Needed: 100 a year, two on each machine.

- The part packs up the fixed leaves of three hinges on the roof of a field robot, level with a 5 mm thick flap on the other side of the hinge line.
- Datum: the hinge line, 400 long. The solar panel's edge lies 52 inboard of it.
- Hinges at −165, 0 and +165 along the line. Each leaf is 20 wide and 36 long, with an M4 screw 29 from the line.
- A pad on each leaf reaches 50 from the line.
- The screws run on through a 1 mm plate and a batten below, and are tightened on a spacer 6 in diameter and 5 long.
- The flap weighs 0.165 kg and is 244 wide. It puts about 0.2 N m on the hinges when it is lifted.
- Sun, rain and thrown mud; every gram on the roof counts.

This is a light packing piece whose thickness the flap sets at 5 mm. Fluted polypropylene sheet of that thickness is mostly air and doesn't mind water, and a UV-stabilised grade stands the sun. It is routed to a plain strip, 400 × 49.

The strip starts 1 mm from the hinge line and ends at 50, level with the pads. That leaves 2 mm to the panel.

A screw would crush the hollow sheet, so each hole is 6.1 mm and takes the spacer, which carries the clamping load. The flutes run across the strip at a pitch of 7.5 mm with 0.5 mm webs. The hinge spacing of 165 mm is exactly 22 pitches, so with one flute on the middle every hole falls in the centre of a 7 mm flute and cuts no web.

CAD program (FreeCAD, mm):

```python
"""Hinge strip."""

import FreeCAD as App
import Part
from FreeCAD import Vector

BATTEN_PITCH = 165
ROOF_L = 400
FLAP_T, FLUTE_WALL, FLUTE_PITCH = 5, 0.5, 7.5  # fluted sheet with its flutes running across the strip
HINGE_GAP = 1
HINGE_SCREW_Y = 29
PAD_TO = 50
SPACER_HOLE = 6.1
STRIP_W, FLUTES = PAD_TO - HINGE_GAP, int(ROOF_L / FLUTE_PITCH)
FLUTE_XS = [k * FLUTE_PITCH for k in range(-FLUTES // 2 + 1, FLUTES // 2 + 1)]
BATTEN_XS = (-BATTEN_PITCH, 0, BATTEN_PITCH)


def hinged_sheet(width):
    """A sheet that starts beside the hinge line, with a hole for each leaf."""
    sheet = Part.makeBox(ROOF_L, width, FLAP_T, Vector(-ROOF_L / 2, HINGE_GAP, 0))
    corners = [e for e in sheet.Edges if e.BoundBox.ZLength > FLAP_T / 2]
    sheet = sheet.makeFillet(1, corners)
    holes = [
        Part.makeCylinder(SPACER_HOLE / 2, FLAP_T + 2, Vector(x, HINGE_SCREW_Y, -1))
        for x in BATTEN_XS
    ]
    return sheet.cut(holes)


width = STRIP_W

flutes = [
    Part.makeBox(
        FLUTE_PITCH - FLUTE_WALL,
        width + 2 * HINGE_GAP,
        FLAP_T - 2 * FLUTE_WALL,
        Vector(x - (FLUTE_PITCH - FLUTE_WALL) / 2, 0, FLUTE_WALL),
    )
    for x in FLUTE_XS
]
sheet = hinged_sheet(width).cut(flutes)

result = sheet
Part.show(result)
```
